A chiller's coolant bath, 150 × 150 × 240 mm inside, is closed at the front and sides by a U-shaped sheet of stainless 304. This part is the floor and the rear wall, and carries nearly all the fittings.

Datum: bath centre, floor underside; x right, y rearward, z up.
- U-sheet: inner faces at x = ±75 and y = -75, inner corner radius 1.21; rear edges at y = 76.21, top at z = 240.
- Through the floor: drain tube 15.88 mm, at (-56, -27).
- Under it: four posts, 12 mm, at (±39, ±55).
- Through the rear wall, at (x, z): return tube 15.88 mm (-31, 87.7); pump spigot 12 mm (31, 29.7); probe spigot 12 mm (-6, 19.7); coil tails 7.94 mm (68.5, 52.7) and (-68.5, 167); M10 float switch (-40, 194.7); overflow tube 12.7 mm (0, 229.7).
- The coil goes in from the front.
- 52 N of water and glycol, -20 to 20 °C, no leaks.
- 1,000 a year.

Eight openings and four posts all belong to two faces of the bath, so I make those two faces one L-shaped sheet. While the front is open, a torch reaches every fitting from both sides, and the coil can be pushed in with its tails through the rear wall. The U-sheet closes the box afterwards.

The material is stainless 304, 1.21 mm, which welds to the U-sheet and stands water and glycol. Laser cutting puts all holes in the flat blank in one setting. One fold then replaces the weld along the lower rear edge.

The sheet is 150 mm wide and fits between the sides, which leaves open corner seams. Its front corners are rounded to 1.21 mm to lie in the U-sheet's bends.

Holes for welded tubes and spigots are 0.16 to 0.2 mm wider than what passes through them, a gap that a weld bridges easily. The float switch has 0.3 mm.

The liquid's 52 N puts 13 N on each post.

The model, in build123d:

```python
"""Tank floor. The floor and the rear wall."""

from build123d import *

PANEL_T = 1.21
TANK_Y = 2
PORT_X = 31
TANK_HALF = 75
TANK_DEPTH = 240
TANK_TOP = 526.5
TANK_FLOOR = TANK_TOP - TANK_DEPTH
TANK_OUT, TANK_UNDER = TANK_HALF + PANEL_T, TANK_FLOOR - PANEL_T
COIL_X = 68.5
COIL_PITCH = 12.7
COIL_TURNS = 10
COIL_Z = 338
COIL_TOP = COIL_Z + COIL_PITCH * (COIL_TURNS - 1)
TAIL_HOLE = 8.1
DRAIN_X = -56
DRAIN_Y = -25
RETURN_Z = 373  # in a gap between two turns of the coil
PROBE = (-6, 305)
LEVEL = (-40, 480)
LEVEL_THREAD = 10
BARB_D = 12.7
SPIGOT_D = 12
KNEE_TUBE = 15.875
SPILL = (0, 515)
PUMP_Z = 315
PANEL_PLAY = 0.3
Z = Vector(0, 0, 1)
CUT = Mode.SUBTRACT


def at_x(x):
    return Plane.YZ.offset(x)


def at_y(y):
    return Plane.XZ.offset(-y)


def at_z(z):
    return Plane.XY.offset(z)


def above(points, z0):
    return [(x, z - z0) for x, z in points]


def rounded(plane, corners):
    """A polygon whose corners are (u, v) or (u, v, radius)."""
    with BuildSketch(plane) as outline:
        Polygon(*[c[:2] for c in corners], align=None)
        for u, v, radius in (c for c in corners if len(c) == 3):
            fillet(outline.vertices().sort_by_distance((u, v, 0))[0], radius)
    return outline.sketch


def fold(plane, line, length, t=PANEL_T, r=None):
    """Bent sheet, centred on the plane. The line is one face; the metal lies on its left; r is the inside radius."""
    r, points = r or t, [Vector(*p) for p in line]
    ways = [(b - a).normalized() for a, b in zip(points, points[1:])]
    near, far = [], []
    for p, a, b in zip(points, ways[:1] + ways, ways + ways[-1:]):
        q, turn = p + Z.cross(a + b) * (t / (1 + a.dot(b))), a.cross(b).Z
        radii = [(), ()] if a is b else [(r + t,), (r,)] if turn > 0 else [(r,), (r + t,)]
        near.append((p.X, p.Y, *radii[0]))
        far.append((q.X, q.Y, *radii[1]))
    extrude(rounded(plane, near + far[::-1]), length / 2, both=True)


def bosses(plane, at, d, length, taper=0, mode=Mode.ADD):
    with BuildSketch(plane) as outline:
        with Locations(*at):
            Circle(d / 2)
    extrude(outline.sketch, length, taper=taper, mode=mode)


def holes(plane, at, d, reach=3):
    bosses(plane.offset(-reach), at, d, 2 * reach, mode=CUT)


INTAKE, RETURN = (PORT_X, PUMP_Z), (-PORT_X, RETURN_Z)
TAILS = [(COIL_X, COIL_Z), (-COIL_X, COIL_TOP)]

with BuildPart() as part:
    fold(at_x(0), [(-TANK_HALF, 0), (TANK_OUT, 0), (TANK_OUT, TANK_DEPTH)], 2 * TANK_HALF)
    fillet(part.edges().filter_by(Axis.Z).group_by(Axis.Y)[0], PANEL_T)
    holes(at_z(0), [(DRAIN_X, DRAIN_Y - TANK_Y)], KNEE_TUBE + 0.2)
    holes(at_y(TANK_OUT), above([RETURN], TANK_UNDER), KNEE_TUBE + 0.2)
    holes(at_y(TANK_OUT), above([INTAKE, PROBE], TANK_UNDER), SPIGOT_D + 0.2)
    holes(at_y(TANK_OUT), above(TAILS, TANK_UNDER), TAIL_HOLE)
    holes(at_y(TANK_OUT), above([LEVEL], TANK_UNDER), LEVEL_THREAD + PANEL_PLAY)
    holes(at_y(TANK_OUT), above([SPILL], TANK_UNDER), BARB_D + 0.2)

result = part.part
```
